This spindle pulls the belt of a small conveyor. All positions are from the belt's middle. The belt is 95 mm wide, with a guide rib 4 mm wide and 3 mm high at the middle of its underside, and slides on a bed whose surface is 16 mm above the spindle's axis.

Two 12 × 24 × 6 mm ball bearings sit with their inboard faces 48.5 mm to each side, flush with their housings; their inner rings are about 16 mm across outside. On one side a timing pulley, bore 12 mm with a 4 × 4 × 22 mm key, occupies 79 to 105 mm.

The pulley brings up to 5.5 Nm at 255 rpm, and its belt pulls with 314 N at 88 mm. The conveyor belt pulls with up to 470 N and must be gripped without slipping in normal running. Dry, dusty hall. 1,000 are needed each year.

The bed's height sets the drum at 32 mm diameter, so the belt runs level onto it. The drum is 95 mm wide and knurled for grip. Its groove is 3.5 mm deep and narrows from 7 to 5 mm, which leaves the rib free at the sides and underneath.

A 15 mm shoulder, 1 mm long, keeps the drum off the housings and touches only the bearing's inner ring. The journals are 12.01 mm for a light press fit. Beyond the bearing the shaft drops to 11.98 mm, so the pulley slides on, and ends at 106 mm.

The timing belt bends the shaft most at the bearing: 314 N × 36.5 mm = 11.5 Nm, or 68 MPa on 12 mm. Torsion adds 16 MPa. Free-cutting steel carries this and turns quickly. Drum and journals are turned in one chucking so that they run true. The keyway is then milled, 2.5 mm deep with round ends, and the spindle is zinc plated. The diameters above are those after plating: 5 µm of zinc adds 0.01 mm, so the journals are turned to 12.00 mm and the shaft to 11.97 mm.

CAD program (FreeCAD, mm):

```python
"""Drive spindle."""

import FreeCAD as App
import Part
from FreeCAD import Vector

SPINDLE_R = 16
BELT_W = 95
GROOVE_W = 5
GROOVE_MOUTH = 7
GROOVE_H = 3.5
SIDE = 51
BOSS_H = 2.5
BEARING = (12, 24, 6)
SHOULDER, SHOULDER_D = SIDE - BOSS_H, 15
JOURNAL_END = SHOULDER + BEARING[2]
SHAFT_D, SHAFT_END, KEY, KEY_L, KEY_Y, KEY_DEPTH = 11.98, 106, 4, 22, 93, 2.5  # DIN 6885 key 4 x 4


def spindle_profile():
    """Radius and length from the near end to the far one."""
    journal = BEARING[0] / 2 + 0.005
    half = [
        (SPINDLE_R - GROOVE_H, GROOVE_W / 2),
        (SPINDLE_R, GROOVE_MOUTH / 2),
        (SPINDLE_R, BELT_W / 2 - 0.5),
        (SPINDLE_R - 0.5, BELT_W / 2),
        (SHOULDER_D / 2, BELT_W / 2),
        (SHOULDER_D / 2, SHOULDER),
        (journal, SHOULDER),
    ]
    stub = [(journal, JOURNAL_END - 0.5), (journal - 0.5, JOURNAL_END)]
    shaft = [
        (journal, JOURNAL_END),
        (SHAFT_D / 2, JOURNAL_END + 1),
        (SHAFT_D / 2, SHAFT_END - 0.5),
        (SHAFT_D / 2 - 0.5, SHAFT_END),
    ]
    return [(r, -z) for r, z in reversed(half + stub)] + half + shaft


points = spindle_profile()
outline = [(0, points[0][1]), *points, (0, points[-1][1]), (0, points[0][1])]
profile = Part.Face(Part.makePolygon([Vector(r, 0, z) for r, z in outline]))
spindle = profile.revolve(Vector(0, 0, 0), Vector(0, 0, 1), 360)

# keyway; the knurl on the drum is not drawn
x = BEARING[0] / 2 - KEY_DEPTH
low, high = KEY_Y - (KEY_L - KEY) / 2, KEY_Y + (KEY_L - KEY) / 2
a, b = Vector(x, -KEY / 2, low), Vector(x, KEY / 2, low)
c, d = Vector(x, KEY / 2, high), Vector(x, -KEY / 2, high)
slot = Part.Wire([
    Part.Arc(a, Vector(x, 0, low - KEY / 2), b).toShape(),
    Part.LineSegment(b, c).toShape(),
    Part.Arc(c, Vector(x, 0, high + KEY / 2), d).toShape(),
    Part.LineSegment(d, a).toShape(),
])
keyway = Part.Face(slot).extrude(Vector(KEY, 0, 0))

result = spindle.cut(keyway)
Part.show(result)
```
